Something has to go between a robot arm's tail and the end-stop buffer it hits. The buffer is urethane, 63 mm across, with a thin steel disc on its free end tapped M10, 14 mm deep. The aluminium tail is smaller than the buffer: it touches a patch about 36 mm long and 29 wide, which runs from one edge of the buffer to 5 mm past its centre, where the tail's tip is rounded off. In a full-speed crash it hits with up to 47 kN, and we want the whole buffer to work. Crashes are rare, but the part stays on the machine for life in a dry hall. One per robot, 300 a year.

On the bare patch, 47 kN would press the urethane at about 45 MPa. Spread over the full 63 mm face it is 15 MPa. So the part is a stiff plate as wide as the buffer.

The plate must carry the load past the end of the tail. With 8 mm of thickness, bending there is about 315 MPa taken across the whole width, and more behind the tail, which is only 29 mm wide. Normalized C45 bar of this size yields at about 305 MPa, so a plate of it can stay bent after a full-speed crash. So the part is turned from 42CrMo4 bar, which yields at about 650 MPa. The bar is bought tempered and needs no heat treatment after turning. In that steel a strip only as wide as the tail takes 300 Nm before it folds, and the load past the tail's end brings 209 Nm.

It screws into the buffer's own thread by an M10 stud, turned in one piece with the plate so that nothing can work loose between them. The stud is 13 mm long, 1 mm short of the thread's depth, so the plate seats on the disc before the stud bottoms. A relief 7.7 mm across and 3.15 mm wide under the plate lets the thread run out and the faces meet flat. The part is blackened against rust.

The model, in FreeCAD:

```python
"""Striker. Spreads the blow of the arm's tail over the whole of J2's front buffer. Turned from tempered 42CrMo4 bar."""

import FreeCAD as App
import Part
from FreeCAD import Vector

LEAD = 0.5
FRONT_BUFFER_D, FRONT_BUFFER_THREAD = 63, 10  # urethane on a steel disc with a stud
STRIKER, STRIKER_STUD, STRIKER_RELIEF = 8, 13, (7.7, 3.15)  # the plate on the front buffer; DIN 76 thread relief


def turned(profile):
    """Revolves a profile of (diameter, z) about the z axis."""
    points = [Vector(d / 2, 0, z) for d, z in profile]
    half = Part.Face(Part.makePolygon(points + points[:1]))
    return half.revolve(Vector(0, 0, 0), Vector(0, 0, 1), 360)


def striker_profile():
    d, (neck, width) = FRONT_BUFFER_THREAD, STRIKER_RELIEF
    return [*bar(d, -STRIKER_STUD, 0, 1)[:3], (d, -width), (neck, -width), (neck, 0), *bar(FRONT_BUFFER_D, 0, STRIKER)[1:]]


def bar(d, z0, z1, edge=LEAD):
    """Profile of a plain round with chamfered ends."""
    return [(0, z0), (d - 2 * edge, z0), (d, z0 + edge), (d, z1 - edge), (d - 2 * edge, z1), (0, z1)]


striker = turned(striker_profile())

result = striker
Part.show(result)
```
